A spacer is needed round the commutator of a hydraulic motor. It sets the commutator's running clearance and lets oil reach it from outside.

- The commutator is 7.46 mm thick and 51.8 mm across. Its centre circles 5.62 mm off the motor's axis, between a manifold in front and an end cover behind. Total clearance across its faces: 0.04 mm.
- Both neighbours are 125 mm across. The cover has its own O-ring groove; the manifold's face is plain and needs a 112 x 2 mm O-ring.
- Seven 9.53 mm bolts on 49 mm radius clamp the stack with about 37 kN each. Oil arrives beside them, 57 L/min in all, and has to get to the space round the commutator.
- 155 bar inside. One per motor, 10,000 motors a year.

Nothing rubs on this ring, so plain C45 will do, cut from plate, turned on the rim and ground. Thickness is what counts: 7.5 mm, ground to match its commutator, leaves the 0.04 mm for oil films.

The commutator reaches 25.9 + 5.6 = 31.5 mm from the axis. A 70 mm bore clears it by at least 3.5 mm, which gives the oil a path.

Each bolt opening is 10 mm wide and runs inward right into the bore. Oil therefore leaves all seven bolts by the shortest way, without drilled passages, and the laser cuts bore and openings as one outline. The broad segments between the openings carry the clamp.

A groove in the front face, 3 mm wide and 1.5 mm deep at 57 mm radius, squeezes the 2 mm O-ring by a quarter. The rear face stays plain against the cover's seal.

The part in FreeCAD (millimetres):

```python
"""Commutator ring."""

import FreeCAD as App
import Part
from FreeCAD import Vector

STACK_D, SEAM = 125, 0.5
RING_T = 7.5
BOLT_R = 49
SLOT_W, SLOT_INNER_R = 10, 46  # oil passes beside the bolts
SEAL_R = 57
GROOVE_W = 3
GROOVE_DEPTH = 1.5
ROLLERS = 7
RING_BORE = 70
Z = Vector(0, 0, 1)


def make_slot(inner, outer, width, height):
    r = width / 2
    a, b = Vector(inner, -r, 0), Vector(outer, -r, 0)
    c, d = Vector(outer, r, 0), Vector(inner, r, 0)
    wire = Part.Wire([
        Part.LineSegment(a, b).toShape(),
        Part.Arc(b, Vector(outer + r, 0, 0), c).toShape(),
        Part.LineSegment(c, d).toShape(),
        Part.Arc(d, Vector(inner - r, 0, 0), a).toShape(),
    ])
    return Part.Face(wire).extrude(Vector(0, 0, height))


def make_stack_plate(thickness, bore):
    """A disc of the stack, with its seven oblong bolt openings."""
    plate = Part.makeCylinder(STACK_D / 2, thickness)
    rims = [e for e in plate.Edges if isinstance(e.Curve, Part.Circle)]
    plate = plate.makeChamfer(SEAM, rims)
    plate = plate.cut(Part.makeCylinder(bore / 2, thickness))
    slot = make_slot(SLOT_INNER_R, BOLT_R, SLOT_W, thickness)
    for i in range(ROLLERS):
        plate = plate.cut(slot.rotated(Vector(), Z, i * 360 / ROLLERS))
    return plate


def make_ring(bore, outside, width):
    return Part.makeCylinder(outside / 2, width).cut(Part.makeCylinder(bore / 2, width))


def make_groove(radius, width, depth):
    return make_ring(2 * radius - width, 2 * radius + width, depth)


ring = make_stack_plate(RING_T, RING_BORE)
# the bolt openings lead inward
opening = Part.makeBox(BOLT_R, SLOT_W, RING_T, Vector(0, -SLOT_W / 2, 0))
for i in range(ROLLERS):
    ring = ring.cut(opening.rotated(Vector(), Z, i * 360 / ROLLERS))
groove = make_groove(SEAL_R, GROOVE_W, GROOVE_DEPTH)
ring = ring.cut(groove.translated(Vector(0, 0, RING_T - GROOVE_DEPTH)))

result = ring.removeSplitter()
Part.show(result)
```
